A touch screen on a wheeled cabinet stands on a mast of 32 mm steel tube. This part holds the mast's foot, out of sight under the cabinet's top plate.
- Top plate: 4 mm mild steel, part of a welded frame, with a 34 mm hole for the mast.
- The mast's foot ends 50 mm below the plate's underside. A 6.6 mm hole runs across it 25 mm above the foot, for one M6 bolt that stops it lifting and turning.
- Tools reach it only from the rear, through the service door.
- Load: somebody pushes the screen with 150 N, 450 mm above the plate's underside.
- The mast must slide in freely, yet not rattle once fixed.
- 100 a year.

The socket is welded to a mild steel plate, so it is mild steel too: a 50 mm length sawn from 45 x 6 tube. Its 33 mm bore leaves the mast 1 mm of play to slide in.

That play has to go afterwards. Two M6 set screws, 10 and 40 mm above the lower end, press the mast against the far wall. A push towards them turns the mast about the foot of the far wall, which puts 150 x 500 / 40, about 1.9 kN, on the upper one. The 6 mm wall gives each screw a thread as long as its diameter, with no nuts to weld on.

The cross bolt passes a 6.6 mm hole in the near wall at mid height and screws into the far wall. All three screws are turned from the same side, the one facing the door.

CAD program (CadQuery, mm):

```python
"""Mast socket."""

import cadquery as cq

MAST = 32
SOCKET = (45, 6, 50)
SOCKET_SCREWS = (10, 40)  # heights of the set screws that take up its play
METRIC = {2.5: (0.45, 4.5, 2, 2.9), 3: (0.5, 5.5, 2.5, 3.4), 4: (0.7, 7, 3, 4.5),
          5: (0.8, 8.5, 4, 5.5), 6: (1, 10, 5, 6.6), 8: (1.25, 13, 6, 9), 12: (1.75, 18, 10, 13.5)}


def cross_holes(d, heights, length):
    return cq.Workplane("YZ").pushPoints([(0, z) for z in heights]).circle(d / 2).extrude(length)


socket = (
    cq.Workplane("XY")
    .circle(SOCKET[0] / 2)
    .circle(SOCKET[0] / 2 - SOCKET[1])
    .extrude(SOCKET[2])
    .cut(cross_holes(METRIC[6][3], [SOCKET[2] / 2], -MAST))
    .cut(cross_holes(6, [SOCKET[2] / 2], MAST))
    .cut(cross_holes(6, SOCKET_SCREWS, -MAST))
)

result = socket
```
